A full serving stand weighing 95 N is carried by two of these, one at each end, with a gloved hand in each. Each is fixed to a ring of 5.5 mm stainless wire whose straight end lies 158 mm from the stand's middle and runs 75 mm to either side of the centre line; the legs that bring up the load join the ring from below at those two points. The loop may reach 250 mm from the middle, the hot pan's handle hangs about 50 mm above it, and the yearly need is 60,000.

Half the load, 48 N, hangs on each loop, so 24 N on each end. The loop reaches 222 mm from the middle, which leaves 58 mm between it and the ring for a gloved hand.

At the root the moment is 24 N × 61 mm, which gives 89 MPa in 5.5 mm wire of stainless 304. In 4 mm wire it would be over 230 MPa, past the 205 MPa yield. Twist comes on top, so the root is to be proof loaded.

The bow is three arcs, 80 mm radius at the grip and 45 mm at the sides, for a CNC wire bender. Its ends run straight into the ring 70 mm off the centre line, close beside the legs, so only a short piece of ring carries the load between them. Both ends are notched 1.5 mm deep to cup the ring's wire, so that the weld takes in the whole section.

The model, in OpenSCAD:

```openscad
// Carrying loop.

$fn = 96;

wire_d = 5.5;
ring_length = 316;
loop_reach = 222;
loop_tip_r = 80;
loop_side_r = 45;
// loops and legs are notched to cup the top ring, so that their whole section fuses
cope_d = 5.6;
cope_depth = 1.5;
wire_r = wire_d / 2;

// each side arc turns through 45 degrees, and the tip arc through 90, half of it to either side of the centre line
c45 = cos(45);
tip_x = loop_reach - loop_tip_r * (1 - c45);
tip_y = loop_tip_r * c45;
side_x = tip_x - loop_side_r * c45;
side_y = tip_y + loop_side_r * (1 - c45);
end_x = ring_length / 2 + wire_r - cope_depth;

// points [x, y, heading] of a left-hand arc, one per degree of heading
function arc(centre, r, from, to) =
    [for (a = [from : to]) [centre[0] + r * sin(a), centre[1] - r * cos(a), a]];

// A bow whose straight ends run square into the top ring.
loop_path = concat(
    [[end_x, -side_y, 0]],
    arc([side_x, loop_side_r - side_y], loop_side_r, 0, 45),
    arc([loop_reach - loop_tip_r, 0], loop_tip_r, 46, 135),
    arc([side_x, side_y - loop_side_r], loop_side_r, 136, 180),
    [[end_x, side_y, 180]]
);

// round wire of radius r along a flat path of [x, y, heading]
module sweep_wire(path, r) {
    n = $fn;
    last = len(path) - 1;
    points = [
        for (p = path, j = [0 : n - 1])
            let (t = 360 * j / n)
            [p[0] - r * cos(t) * sin(p[2]), p[1] + r * cos(t) * cos(p[2]), r * sin(t)]
    ];
    sides = [
        for (i = [0 : last - 1], j = [0 : n - 1])
            let (k = (j + 1) % n)
            [i * n + j, (i + 1) * n + j, (i + 1) * n + k, i * n + k]
    ];
    start_cap = [for (j = [0 : n - 1]) j];
    end_cap = [for (j = [n - 1 : -1 : 0]) last * n + j];
    polyhedron(points, concat([start_cap], sides, [end_cap]), convexity = 4);
}

// one cutter notches both ends
module cope() {
    translate([end_x + cope_depth - cope_d / 2, 0, 0])
        rotate([90, 0, 0])
            cylinder(d = cope_d, h = 2 * (side_y + wire_d), center = true);
}

difference() {
    sweep_wire(loop_path, wire_r);
    cope();
}
```
